- Carries an encoder's disc on the rear end of a robot joint's central tube, and steadies that end inside the faster rotor.
- Datum: the tube's rear end, rearwards positive.
- Tube: 24 outside, bore 21.5 for cables, M24 × 0.5 on its last 5 mm. The hub must come off for service, from the rear.
- Two ball bearings, bore 30, side by side in the rotor from -13.2 to -5.2. They must take no thrust from the tube.
- Encoder disc: bore 33, 52 across, 1 thick, front face at -0.5, true to the bearings.
- A fixed board with a 40 opening lies from -2.6 to -1.6. The encoder's fixed half, with a 35 opening, starts at +1; a cover at +2.
- Speed in the bearings: 1,890 rpm. Dry; 400 a year.

One small turned part can do three jobs if its diameters share an axis. I turn journal, disc pilot and thread from 6061-T6 in one chucking, then face the disc's seat from soft jaws on the journal.

The journal is 29.98, so it slides in both bearings and passes on no thrust. The neck behind it is 32.2 and stays 0.5 clear of their rings.

The disc centres on a 32.96 pilot and is bonded against a flange 38 across. The flange lies only 0.1 behind the fixed board, but it is smaller than the board's 40 opening, so it cannot rub there.

Inside, 3 mm of thread engages the tube, and a collar with the same 21.5 bore stops on the tube's end. That stop sets the disc's height, and the cables meet no step. Ahead of the thread a 24.04 bore guides the hub on the tube. The collar ends at +1.5, below the cover, with two 2 mm holes for a face spanner.

CAD program (CadQuery, mm):

```python
"""Encoder hub.

The solid's z = 0 is the hub's front end, 13.2 ahead of the tube's rear end; z points rearwards.
Heights named _Z or _TOP count from the joint's output face, where the tube's rear end is at 71.
"""

import math
import cadquery as cq

SLIP = 0.04  # a pilot's or a bonded seat's play
PRESS = 0.02
EDGE = 0.3
LEAD = 0.5  # lead-in of seats and spigots
THROUGH_D = 21.5
CLAMP_Z = 3
REAR_Z = CLAMP_Z + 69


def around(diameter, angles):
    """Points on a circle about the axis."""
    return [(diameter / 2 * math.cos(math.radians(a)), diameter / 2 * math.sin(math.radians(a))) for a in angles]


def spaced(count, first=0):
    return [first + 360 / count * k for k in range(count)]


ROTOR_BEARING = (45, 58, 7)
THIN_BEARING = (30, 37, 4)
TUBE_D = 24
ROTOR_BEARING_Z, ABUTMENT_T = 47, 2
ABUTMENT_Z = ROTOR_BEARING_Z + ROTOR_BEARING[2]
ABUTMENT_TOP = ABUTMENT_Z + ABUTMENT_T
BOSS_TOP = ABUTMENT_TOP + ROTOR_BEARING[2]
NUT_TOP = BOSS_TOP + 3
HUB_TOP = NUT_TOP - 0.2
TUBE_BEARING_Z = HUB_TOP - 2 * THIN_BEARING[2]
ENCODER_BORE = 33
ENCODER_GAP = 0.5
ENCODER_DISC_T = 1
ENCODER_DISC_Z = REAR_Z - ENCODER_GAP - ENCODER_DISC_T
TUBE_TOP = REAR_Z - 1
TUBE_THREAD_Z = TUBE_TOP - 5
NECK_RELIEF_D = TUBE_D + 0.4
TUBE_RELIEF_W = 1.5
FLOATING_D, FLOATING_TOP = THIN_BEARING[0] - PRESS, HUB_TOP + 0.5  # slides in its bearings, so that they take no thrust from the tube
NECK_D, NECK_THREAD_Z, NECK_THREAD_TOP, ENCODER_HUB_TOP = 32.2, TUBE_THREAD_Z + 0.5, TUBE_TOP - TUBE_RELIEF_W, TUBE_TOP + 1.5
PEG_HOLES, PEG_D, PEG_DEPTH = around(28.6, spaced(2, 90)), 2, 2.5  # for a face spanner
ENCODER_HUB = [
    (TUBE_D + SLIP, TUBE_BEARING_Z, EDGE), (FLOATING_D, TUBE_BEARING_Z, LEAD), (FLOATING_D, FLOATING_TOP), (NECK_D, FLOATING_TOP),
    (NECK_D, ENCODER_DISC_Z - 1), (38, ENCODER_DISC_Z - 1), (38, ENCODER_DISC_Z), (ENCODER_BORE - SLIP, ENCODER_DISC_Z),
    (ENCODER_BORE - SLIP, ENCODER_HUB_TOP, EDGE), (THROUGH_D, ENCODER_HUB_TOP, EDGE), (THROUGH_D, TUBE_TOP), (NECK_RELIEF_D, TUBE_TOP),
    (NECK_RELIEF_D, NECK_THREAD_TOP), (TUBE_D, NECK_THREAD_TOP), (TUBE_D, NECK_THREAD_Z), (TUBE_D + SLIP, NECK_THREAD_Z)]


def corners(profile):
    """A profile's corners as (radius, height), with its chamfers cut."""
    points, out = [cq.Vector(p[0] / 2, p[1]) for p in profile], []
    for k, corner in enumerate(profile):
        here, beside = points[k], (points[k - 1], points[(k + 1) % len(points)])
        out += [here + (p - here).normalized() * corner[2] for p in beside] if len(corner) > 2 else [here]
    return [(p.x, p.y) for p in out]


def foot(profile):
    return min(p[1] for p in profile)


def half_section(profile):
    return cq.Workplane("XZ").polyline([(r, z - foot(profile)) for r, z in corners(profile)]).close()


hub = (
    half_section(ENCODER_HUB)
    .revolve(360, (0, 0, 0), (0, 1, 0))
    .faces(">Z")
    .workplane(origin=(0, 0, 0))
    .pushPoints(PEG_HOLES)
    .hole(PEG_D, PEG_DEPTH)
)

result = hub
```
